- Two of these, 154 mm apart, hold a hand-wash water can on a sprayer's handrail.
- Datum: the handrail's face (y, outward from it) and the lower edge of a sheet bracket on it (z).
- Bracket: 204 mm high. Where the bars go, it stands off the rail, with its near face at y 12 and its far face at y 14.5.
- Can: 214 mm wide, 224 mm high, corners of 30 mm radius, base at z −8. It needs 4 mm of play and lifts out upwards.
- A cross bar 25 mm high joins the two bars on the far side, its inner face at y 238.5, centred at z 70.
- Load: 12 kg of can and water, 1.5 times on rough ground.
- Outdoors; 800 bars a year.

The can needs a floor and two sides but an open top, so each bar is a U. One leg slips into the 12 mm space behind the bracket and is welded there. The other stands at the can's far side, with its outer face at y 238.5 to meet the cross bar. Between the bracket and that leg the can has 218 mm, which gives its 4 mm of play.

Each bar carries 90 N on rough ground, 114 mm out from the fixed leg. A strip 25 by 6 mm has 150 mm³ and stands at 68 MPa, so S235 serves. If the can rocks onto one bar, that doubles and still holds.

The legs rise to z 166 and 146, enough to steady the can while its upper part stays free to grip. The 8 mm inside bends stay clear of its rounded corners. Each strip is laser cut and folded twice.

The part in CadQuery (millimetres):

```python
"""Cradle bar."""

import cadquery as cq

THICK = 6
WASH_T = 2.5
WASH_JOG = 12
CRADLE_R = 8
CRADLE_W = 25
CRADLE_LEGS = (166, 146)
JUG_W = 214
JUG_PLAY = 4
JUG_Y = WASH_JOG + WASH_T + (JUG_W + JUG_PLAY) / 2
CROSS_BAR_Y = JUG_Y + (JUG_W + JUG_PLAY) / 2 + THICK

# outer faces of the bent strip
front, back, low = WASH_JOG - THICK, CROSS_BAR_Y, -CRADLE_R - THICK

result = (
    cq.Workplane("YZ")
    .polyline([
        (front, CRADLE_LEGS[0]),
        (front, low),
        (back, low),
        (back, CRADLE_LEGS[1]),
        (back - THICK, CRADLE_LEGS[1]),
        (back - THICK, low + THICK),
        (front + THICK, low + THICK),
        (front + THICK, CRADLE_LEGS[0]),
    ])
    .close()
    .extrude(CRADLE_W / 2, both=True)
    # inside of the bends, then outside
    .edges("|X").edges("<<Z[-2]").fillet(CRADLE_R)
    .edges("|X").edges("<Z").fillet(CRADLE_R + THICK)
)
```
